This is the raised edge round a locker's opening, under a sprung lid, standing in a rain gutter.

Axes: x outward from the roof's centre line, y from the lid's middle, z up from the aluminium deck. The deck's opening spans x 38 to 209 and y ±105. A latch slot and its screws, x 12 to 34 and y ±23, must stay on the dry side. The lid's underside is at z 20; its flanges' inner faces are at x 4 and y ±113. A 5 mm sponge seal lies on your part and is squeezed by 1.4.

The hinge pin, 6 mm, runs at x 231, z 13. Its blocks start at x 214 and fill y 94 to 112 at both ends. A spring, 11 across, sits on the pin from y 93 to 37. Its leg points inward to x 217 with its underside at z 7.45, and presses down with 45 N. Forty a year.

The seal sets the height: lid at 20, less 3.6 of squeezed sponge, puts the rim's top at 16.4. The ring is 208 x 220 outside, from x 6 to 214, which clears the lid's flanges by 2 and 3 mm and takes in the latch. Its wall is 5 thick, a land as wide as a sponge strip needs.

The spring needs two more features. A solid ledge outside the wall, its top at z 7.45, carries the leg and passes 45 N straight down to the deck. A 4 mm cheek at the ledge's end reaches to 0.5 from the pin, so the coils can't wander along it.

Three bosses, two inside and one outside, take tapping screws from below. Their holes are blind, so no rain runs down through them past the screws. The whole foot, outer boss included, is bedded on the deck in silicone: without that, water from the gutter would creep under it to the latch and to the outer screw's hole.

Ring, ledge, cheek and bosses in one piece would mean a mould, which 40 a year don't repay. Sintered PA12 gives them directly and is tough enough for the screws.

The model, in FreeCAD:

```python
"""Large rim. Here z is 0 at the lid's top face, 22 above the deck, so the rim's foot lies at z -22."""

import FreeCAD as App
import Part
from FreeCAD import Vector

ROOF_Z = 600
LOCKER_PITCH = (154, 184, 234)
LID_GAP = 4
LID_EDGE_X = 240
LID_T = 2
HINGE_IN = 9
PIN = (6, 80)
RIM_X = (6, 214)
RIM_WALL = 5
RIM_IN = 5
RIM_SCREWS = ((14, -45), (14, 45), (217, 0))
RIM_BOSS = (9, 14)
SEAL_T = 5
SEAL_SQUEEZE = 1.4
KNUCKLE = 18
KNUCKLE_R = 6
KNUCKLE_IN = 3
SPRING_BAY = (57.5, 4)
SPRING_WIRES = (1.9, 2, 2.1)
SPRING_R = 4.5
DECK_Z = 578
LID_LENGTH = [pitch - LID_GAP for pitch in LOCKER_PITCH]
HINGE_X, HINGE_Z = LID_EDGE_X - HINGE_IN, -HINGE_IN
RIM_FOOT, RIM_TOP = DECK_Z - ROOF_Z, SEAL_SQUEEZE - SEAL_T - LID_T


def circles(points, d, height):
    return [Part.makeCylinder(d / 2, height, Vector(x, y, RIM_FOOT)) for x, y in points]


def rounded(size, r, at=(0, 0)):
    corner = Vector(at[0] - size[0] / 2, at[1] - size[1] / 2, RIM_FOOT)
    box = Part.makeBox(size[0], size[1], RIM_TOP - RIM_FOOT, corner)
    return box.makeFillet(r, [e for e in box.Edges if e.BoundBox.ZLength > 1])


def rim_outline(length, inset=0):
    return rounded((RIM_X[1] - RIM_X[0] - 2 * inset, length - 2 * (RIM_IN + inset)), 2 * RIM_WALL - inset, (sum(RIM_X) / 2, 0))


length = LID_LENGTH[2]
wire = SPRING_WIRES[2]

start, root, (bay, cheek) = length / 2 - KNUCKLE_IN - KNUCKLE - 0.5, RIM_X[1] - RIM_WALL, SPRING_BAY
part = rim_outline(length).cut(rim_outline(length, RIM_WALL))
added = []
for y, width, x, top in ((start, bay, HINGE_X - KNUCKLE_R - 1, HINGE_Z - SPRING_R - wire / 2), (start - bay, cheek, HINGE_X - PIN[0] / 2 - 0.5, RIM_TOP)):
    added.append(Part.makeBox(x - root, width, top - RIM_FOOT, Vector(root, y - width, RIM_FOOT)))
added += circles(RIM_SCREWS, RIM_BOSS[0], RIM_BOSS[1])
part = part.multiFuse(added).removeSplitter()
part = part.cut(circles(RIM_SCREWS, 2.8, RIM_BOSS[1] - 2))

result = part.removeSplitter()
Part.show(result)
```
